- The strut between the heel of a jaw crusher's moving jaw and its frame. It is also the fuse: when steel jams in the chamber, this part must fail before the frame or the shaft does.
- It bears in two hardened troughs of 80 mm radius, whose floors are 733 mm apart. Each trough is 9 mm deep and 74 mm wide at its face.
- Keepers at the sides leave 910 mm between them.
- Normal peak force: 5.1 MN, once a turn at 221 rpm. It should give way at roughly twice that; a load test will settle the figure.
- It rocks about 5° each turn. A spring keeps it seated.
- The joints run dry, in stone dust.
- It has to be cheap, because it will be replaced on site with a 1.5 t hoist. 24 a year, plus spares.

A fuse needs a known weak section and a steel whose strength is known. I use normalised C45 plate, 50 mm thick. Three slots, each 100 mm wide and 180 mm long, cut its 906 mm down to 606 mm. At peak that section carries 5.1 MN / (606 x 50 mm) = 168 MPa, about half of what makes this steel yield. Without the slots it would be 113 MPa, and the plate would hold on too long.

The slots lie halfway along, so the plate buckles there and its ends stay whole in the troughs. They are milled, because their width sets the breaking load.

The ends have a radius of 60 mm and roll in the 80 mm troughs without grease. The contact pressure is about 930 MPa, so they are induction-hardened and ground. The rest stays soft.

A width of 906 mm leaves 2 mm to each keeper. The blank is flame-cut, then milled and painted. At about 240 kg it suits the hoist.

CAD program (build123d, mm):

```python
"""Toggle plate. Its ends are hardened, and bear 930 MPa in their seats at the rated force."""

import math
from build123d import *

TOGGLE_LONG = 733
TOGGLE_T = 50
TOGGLE_WIDE = 906
TOGGLE_END_R = 60
TOGGLE_LINK = TOGGLE_LONG - 2 * TOGGLE_END_R
TOGGLE_SLOT, TOGGLE_SLOT_Y = (180, 100), (-260, 0, 260)
Y = Vector(0, 1, 0)
CUT = Mode.SUBTRACT


def swung(point, angle, origin=(0, 0)):
    """A point (x, z) turned from x toward z, then counted from origin."""
    c, s = math.cos(math.radians(angle)), math.sin(math.radians(angle))
    return (origin[0] + point[0] * c - point[1] * s, origin[1] + point[0] * s + point[1] * c)


def heading(a, b):
    return math.degrees(math.atan2(b[1] - a[1], b[0] - a[0]))


def wrapped(*circles):
    """The sketch that a band makes round circles (x, y, radius), listed anticlockwise; radius 0 is a corner."""
    pairs = list(zip(circles, circles[1:] + circles[:1]))
    normals = [heading(a, b) - math.degrees(math.acos((a[2] - b[2]) / math.dist(a[:2], b[:2]))) for a, b in pairs]
    with BuildSketch(mode=Mode.PRIVATE) as flat:
        with BuildLine():
            for (a, b), start, end in zip(pairs, normals, normals[1:] + normals[:1]):
                Line(swung((a[2], 0), start, a), swung((b[2], 0), start, b))
                if b[2]:
                    CenterArc(b[:2], b[2], start, (end - start) % 360)
        make_face()
    return flat.sketch


def across(sketch, y0, y1, mode=Mode.ADD):
    """Extrudes a side view from y0 to y1."""
    extrude(Plane.XZ.offset(-y0) * sketch, amount=y1 - y0, dir=Y, mode=mode)


with BuildPart() as toggle:
    across(wrapped((0, 0, TOGGLE_END_R), (TOGGLE_LINK, 0, TOGGLE_END_R)), -TOGGLE_WIDE / 2, TOGGLE_WIDE / 2)
    Box(2 * TOGGLE_LONG, TOGGLE_WIDE, TOGGLE_T, mode=Mode.INTERSECT)
    with BuildSketch():
        with Locations(*[(TOGGLE_LINK / 2, y) for y in TOGGLE_SLOT_Y]):  # it buckles here on tramp iron
            SlotOverall(*TOGGLE_SLOT)
    extrude(amount=TOGGLE_T, both=True, mode=CUT)

result = toggle.part
```
